Each jaw of a liner gripper has two equal side plates, 56 mm apart, that catch a steel mandrel of 40 to 50 mm. Measure from the first of four M10 threads in the jaw's mounting block: u points away from the gripper's beam and v forward. The threads lie at v = 0, 46, 92 and 138 mm. An air cylinder's mount has two M8 threads at u = 29 and 47, v = 303.5 mm.

The cylinder drives a pad forward along u = 38 mm, and its face travels from v = 493 to 573 mm. It pushes with 754 N, and the plates must hold the mandrel against it. The liner adds 400 N to each jaw. A cable clamp with an M4 stud needs a place at u = 85, v = 214 mm. There are two jaws, so 3,200 plates a year.

A flat hook does the whole job, so I cut it by laser from 8 mm S235; only the M4 hole, too small for the laser in this plate, is drilled and tapped afterwards. One outline serves both sides of both jaws.

The hook ends in a 90° vee whose tip lies on the pad's line. A vee centres any mandrel from 40 to 50 mm. These touch its flanks 20 to 25 mm from the tip, well within the straight part, and the pad reaches them after 73 to 61 mm of travel. The mouth that leads to the vee is 51 mm wide, so a 50 mm mandrel must be met closely.

The neck beside the vee is the weak place. It is 18 mm wide, and its middle lies about 36 mm off the pad's line. At worst the liner pulls forward too, so each plate takes half of 754 + 400 N: 577 N × 36 mm on 8 × 18² / 6 mm³ gives 48 MPa. The straight pull on 8 × 18 mm² adds 4 MPa. S235 yields at 235 MPa, so these 52 MPa leave ample room for jolts. Further back the plate widens toward the block. Two round holes of 44 mm and two slots take out weight.

The model, in CadQuery:

```python
"""Jaw cheek. The first M10 thread, the brief's datum, lies at x = 410, y = -46: x is u + 410, and y is v - 46."""

import math
import cadquery as cq

CLEAR = {3: 3.4, 4: 4.5, 5: 5.5, 6: 6.6, 8: 9, 10: 11, 12: 13.5, 16: 17.5, 20: 22, 24: 26}
JAW_THICK = 8
JAW_AXIS = 448
JAW_OUTLINE = [(388, -85, 8), (432, -85, 8), (470, 20, 20), (520, 30, 8), (578, 112, 16), (494, 535, 20), (482, 590, 10), (432, 590, 14), (414, 556, 6), (421, 541, 3), (JAW_AXIS, 568, 8),
               (475, 541, 10), (475, 470, 10), (396, 455, 20), (358, 562, 10), (324, 540, 12), (410, 245, 10), (388, 218, 8)]
JAW_BLOCK_SCREWS, JAW_RAM_Z, MOUNT_THICK = [(410, z) for z in (-46, 0, 46, 92)], (270, 395), 25
JAW_RAM_SCREWS = [(JAW_AXIS + x, JAW_RAM_Z[0] - MOUNT_THICK / 2) for x in (-9, 9)]
CLIP_SIZE = {"Jaw clip": (12, 24, 4)}
JAW_CLIP_HOLE = (495, 168)


def outline(corners):
    """A closed wire through corners (u, v, radius)."""
    points = [cq.Vector(u, v) for u, v, _ in corners]
    rim = cq.Workplane("XY")
    for k, (_, _, radius) in enumerate(corners):
        tip = points[k]
        come, go = (tip - points[k - 1]).normalized(), (points[(k + 1) % len(points)] - tip).normalized()
        turn = come.getAngle(go)
        leg = radius * math.tan(turn / 2)
        start, end = tip - come * leg, tip + go * leg
        middle = tip + (go - come).normalized() * (radius * (1 / math.cos(turn / 2) - 1))
        rim = rim.lineTo(start.x, start.y) if k else rim.moveTo(start.x, start.y)
        rim = rim.threePointArc(middle.toTuple(), end.toTuple())
    return rim.close()


def make_jaw_cheek():
    return (
        outline(JAW_OUTLINE).extrude(JAW_THICK)
        .pushPoints([(500, 130), (490, 205)]).circle(22).cutThruAll()
        .pushPoints([(492, 420)]).slot2D(60, 18, 100).cutThruAll()
        .pushPoints([(376, 436)]).slot2D(50, 16, 104).cutThruAll()
        # block screw holes
        .pushPoints(JAW_BLOCK_SCREWS).circle(CLEAR[10] / 2).cutThruAll()
        # cylinder screw holes
        .pushPoints(JAW_RAM_SCREWS).circle(CLEAR[8] / 2).cutThruAll()
        # cable clip
        .pushPoints([JAW_CLIP_HOLE]).circle(CLIP_SIZE["Jaw clip"][2] / 2).cutThruAll()
    )


result = make_jaw_cheek()
```
